- Covers the charging socket and main switch on a robot's side; opened by hand every day.
- Datum: the robot's cover face is z = 0, outward positive; y up from the middle of the surrounding frame.
- Frame: 67 mm wide inside, floor 2 mm thick, cut away from y = 12 up to make room for the hinge, inside walls at y = -30 and y = 28.5, depth 5.5 mm at the top and 14 mm at the bottom.
- Hinge: axis at y = 25.5, z = 3, on two 2 x 10 mm spring pins through 2.4 mm holes in the frame's side walls. Opens to 102 degrees.
- Under it: a socket 20 mm across at (-14, -13) and a switch 15 x 21 at (14, -13), standing up to 5 mm high.
- Catch: a 6 x 3 mm magnet, pulled by a steel screw head at (0, -21.5) whose top is at z = 3.65.
- 200 a year.

A curved shell with hinge, cheeks and magnet pocket in one piece would need a costly mould. At 200 a year I print it in PA12 powder and tumble it smooth. PA12 is tough enough for a thin flap that gets knocked.

The shell is 2 mm thick and 56 mm wide. It bows outward from the hinge to z = 13 at its tip, which clears the switch. A cheek on each side rests on the frame's floor when shut, so a push hardly loads the hinge.

The hinge barrel is 66.2 mm long, with 0.4 mm of play at each end. Its 2 mm holes grip the spring pins, which turn in the frame.

A 9 mm boss holds the magnet, glued into a 6.3 mm pocket, with its face at z = 4. That is 0.35 mm off the screw head, so the lid is held but the magnet stays off the head when nothing presses on the lid. A push of about 10 N in the middle bends the shell by more than that gap, and the magnet then bears on the head, backed by the boss.

The part in CadQuery (millimetres):

```python
"""Flap lid."""

import cadquery as cq

FLAP_W = 71
FLAP_WALL = 2
LID_W, LID_HINGE, LID_TIP = 56, (25.5, 3), (-26, 13)  # hinge and tip: height on the frame, distance from the cover
KNUCKLE_X = FLAP_W / 2 - FLAP_WALL - 0.4
FLAP_SCREWS = [(0, 3), (0, -21.5)]
MAGNET, MAGNET_Z = (6, 3), 4  # holds the lid shut on the lower screw head
SIDES = (-1, 1)  # left, right; or front, rear

BOW = [LID_HINGE, (0, 6.8), LID_TIP]
BOW_CENTRE = cq.Edge.makeThreePointArc(*[cq.Vector(*p) for p in BOW]).arcCenter()


def disc(d, z0, z1):
    """A cylinder on the z axis between two heights."""
    return cq.Workplane("XY", origin=(0, 0, z0)).circle(d / 2).extrude(z1 - z0)


def bow_points(distance):
    """The three points of the bow, moved away from its centre."""
    points = [cq.Vector(*p) for p in BOW]
    moved = [p + (p - BOW_CENTRE).normalized() * distance for p in points]
    return [(p.x, p.y) for p in moved]


outer, inner = bow_points(FLAP_WALL / 2), bow_points(-FLAP_WALL / 2)
lid = (
    cq.Workplane("YZ")
    .moveTo(*outer[0])
    .threePointArc(outer[1], outer[2])
    .tangentArcPoint(inner[2], relative=False)
    .threePointArc(inner[1], inner[0])
    .tangentArcPoint(outer[0], relative=False)
    .close()
    .extrude(LID_W / 2, both=True)
)
lid = lid.union(cq.Workplane("YZ", origin=(0, *LID_HINGE)).circle(2.4).extrude(KNUCKLE_X, both=True))

for x in (-LID_W / 2, LID_W / 2 - FLAP_WALL):  # cheeks, on which the shut lid rests
    cheek = (
        cq.Workplane("YZ", origin=(x, 0, 0))
        .polyline([(LID_HINGE[0], 2.5), (8, FLAP_WALL), (LID_TIP[0] + 3, FLAP_WALL), LID_TIP, (4, 7.5), (LID_HINGE[0], 5)])
        .close()
        .extrude(FLAP_WALL)
    )
    lid = lid.union(cheek)

for side in SIDES:
    lid = lid.cut(cq.Workplane("YZ", origin=(side * KNUCKLE_X, *LID_HINGE)).circle(1).extrude(8.5, both=True))

magnet_at = (*FLAP_SCREWS[1], 0)
lid = lid.union(disc(MAGNET[0] + 3, MAGNET_Z, 11.3).translate(magnet_at))
lid = lid.cut(disc(MAGNET[0] + 0.3, MAGNET_Z, MAGNET_Z + MAGNET[1]).translate(magnet_at))

result = lid
```
